- Lies on top of a roll of waste liner and keeps its turns from climbing as it winds.
- The operator must see from above how full the reel is.
- Stem: 45 diameter, passes through the middle; the part slides along it.
- Clamping collar: sits on top, 70 outside. It has M4 threads on a 58 circle, three at 120°, with 7 mm of thread to be used by screws 12 long. Like all screws on the reels, these are set with medium thread locker.
- Core below: 76.2 bore. Its end touches the underside.
- Liner roll: grows to about 220 diameter.
- A 350 diameter disc turns at the same height, its axis 321 mm away.
- A 25 diameter web roller stands beside the part and reaches past its height, its axis 155.8 mm away.
- Load: only the edge of the liner and handling.
- 60 a year, dry indoor air.

Seeing the roll decides the material: clear acrylic. The load is slight, so 5 mm is stiff enough, and it leaves the 12 mm screws their 7 mm in the collar.

At 280 diameter the disc covers the 220 roll with 30 to spare all round and stays 6 clear of the 350 disc. The web roller is nearer: 155.8 less 140 and 12.5 leaves 3.3. That is enough, as the stem lets the disc sit no more than 0.5 off centre.

The centre hole is 46, which is 0.5 a side around the stem. The disc is centred on the collar as it is screwed on, so the brittle edge doesn't rub. The screw holes are 5 for M4, which keeps the threads off the acrylic. Their heads hang below the disc, but on a 58 circle they lie inside the core's 76.2 bore and don't touch it.

It is a flat part with round holes, laser-cut from sheet. The laser leaves the edge smooth, and nothing else is done to it.

The thread locker doesn't suit this disc. The liquid can crack acrylic, most of all at a laser-cut edge, which is left under stress, and it would run into the three screw holes. So these three screws are M4 x 12 with a dry nylon patch on the thread, and get no liquid. The patch grips in the collar's 7 mm of thread and keeps them from working loose.

CAD program (CadQuery, mm):

```python
"""Rewind top disc."""

import cadquery as cq

REWIND_D = 280
TOP_DISC_T = 5
STEM_D = 45

d = REWIND_D

result = (
    cq.Workplane("XY")
    .circle(d / 2)
    .circle((STEM_D + 1) / 2)
    .extrude(TOP_DISC_T)
    .faces(">Z")
    .workplane(origin=(0, 0, TOP_DISC_T))
    .polarArray(58 / 2, 60, 360, 3)
    .hole(5)  # for M4 x 12 with a dry nylon patch; liquid thread locker can crack acrylic
)
```
